A delivery robot's bin is closed by a curved door that turns about the robot's upright centre line and hides behind the robot's side. You are to design the panel itself. Datum: centre line and floor, door facing −y.

- Lower arm: flat face at y = −182, M4 nuts at x = ±22, z = 598.
- Upper arm: flat face at y = −186, 3.4 mm holes at the same x, z = 868, screwed from inside.
- Sill: top at z = 632, from radius 198 to 203. The door's foot passes behind it down to about z = 580, with room for a brush seal.
- Side panels: inner face on radius 201.
- Top cover: its edge over the door is at radius 131, with its underside at z = 915. The door must reach in under it.
- Bin mouth: up to 276 mm wide over its jambs, which reach out to radius 194.3.

The drive pushes with 17 N at the edge, and guests will push too. No screw may show. 2,000 a year.

A door that turns inside a fixed opening has to be a surface of revolution about its own axis; any other shape would change its gaps as it moves. I mould it in black PC, for its toughness under guests' hands, with a 3 mm wall.

The main wall has a 199 mm radius, 2 mm inside the side panels. It spans 96°, a chord of almost 296 mm, so it covers the jambs. At the sill it steps in to 194 mm, which leaves 4 mm behind the sill for the seal.

At the top a 28 mm round leads into a crown that runs in to radius 120, 11 mm under the cover's edge. The crown rises about 9° inward, so it also releases from the core.

The lower screws sit in sunk seats on the foot, hidden behind the sill. The upper ones come from inside into blind 2.3 mm holes in bosses, so the outer face stays whole.

The model, in CadQuery:

```python
"""Door."""

import math
import cadquery as cq

FRONT = (0, -1, 0)
CLEAR = {3: 3.4, 4: 4.5, 5: 5.5, 6: 6.6}  # ISO 273 clearance holes
WALL = 3
DRAFT = 1
BOSS_D, PILOT_D, PILOT_DEEP = 7, 2.3, 8.5  # for 2.9 tapping screws
SILL_Z = 632
DOOR_R = 199
DOOR_HALF = 48
DOOR_SHOULDER, DOOR_ROUND, DOOR_CROWN = 902, 28, (120, 915)
DOOR_FOOT, DOOR_FOOT_R = 580, 194
ARM_SCREW_X = 22
LOW_ARM_REACH = 182
LOW_ARM_SCREW_Z = 598
TOP_ARM_REACH = 186
TOP_ARM_SCREW_Z = 868
FAR = 600


def tan(angle):
    return math.tan(math.radians(angle))


def around(r, angle):
    """A place in plan, by its angle from the middle of the door toward +x."""
    return r * math.sin(math.radians(angle)), -r * math.cos(math.radians(angle))


def peg(at, way, d, length, draft=DRAFT):
    """A drafted round boss, d across at its start; it widens along its way."""
    return cq.Workplane(
        obj=cq.Solid.makeCone(d / 2, d / 2 + length * tan(draft), length, cq.Vector(*at), cq.Vector(*way))
    )


def drum(r):
    return cq.Workplane("XY").circle(r).extrude(2 * FAR)


def screw_well(at, d=9, hole=CLEAR[4]):
    """A sunk seat for a screw's head, one wall in front of this place."""
    x, y, z = at
    shank = cq.Workplane("XZ", origin=at).circle(hole / 2).extrude(5)
    return peg((x, y - WALL, z), FRONT, d, 20).union(shank)


def door_body(inset=0):
    """The door's form all the way round: foot, wall, shoulder and crown."""
    r, foot = DOOR_R - inset, DOOR_FOOT_R - inset
    shoulder = DOOR_SHOULDER - 0.85 * inset
    crown_r, crown_z = DOOR_CROWN[0] - 6, DOOR_CROWN[1] + 1 - inset

    # the shoulder's round leaves the wall and meets the crown this far from their corner
    turn = math.atan2(r - crown_r, crown_z - shoulder)
    reach = (DOOR_ROUND - inset) * math.tan(turn / 2)

    return (
        cq.Workplane("YZ")
        .moveTo(0, DOOR_FOOT - 20)
        .lineTo(foot, DOOR_FOOT - 20)
        .lineTo(foot, SILL_Z - 3 + inset / 2)
        .lineTo(r, SILL_Z + 4 + inset / 2)
        .lineTo(r, shoulder - reach)
        .tangentArcPoint((r - reach * math.sin(turn), shoulder + reach * math.cos(turn)), relative=False)
        .lineTo(crown_r, crown_z)
        .lineTo(0, crown_z)
        .close()
        .revolve(360, (0, 0, 0), (0, 1, 0))
    )


def door_sector(low=DOOR_FOOT):
    return (
        cq.Workplane("XY", origin=(0, 0, low))
        .polyline([(0, 0), around(FAR, DOOR_HALF), around(FAR, -DOOR_HALF)])
        .close()
        .extrude(2 * FAR - low)
    )


door = (
    door_body()
    .cut(door_body(WALL))
    .cut(drum(DOOR_CROWN[0]))
    .intersect(door_sector())
)
for x in (ARM_SCREW_X, -ARM_SCREW_X):
    head, foot = (x, -TOP_ARM_REACH, TOP_ARM_SCREW_Z), (x, -LOW_ARM_REACH, LOW_ARM_SCREW_Z)
    door = (
        door
        .union(peg(head, FRONT, BOSS_D, 20).intersect(drum(DOOR_R - 1)))
        .union(peg(foot, FRONT, 14, 20).intersect(drum(DOOR_FOOT_R - 1)))
        .cut(cq.Workplane("XZ", origin=head).circle(PILOT_D / 2).extrude(PILOT_DEEP))
        .cut(screw_well(foot))
    )

result = door
```
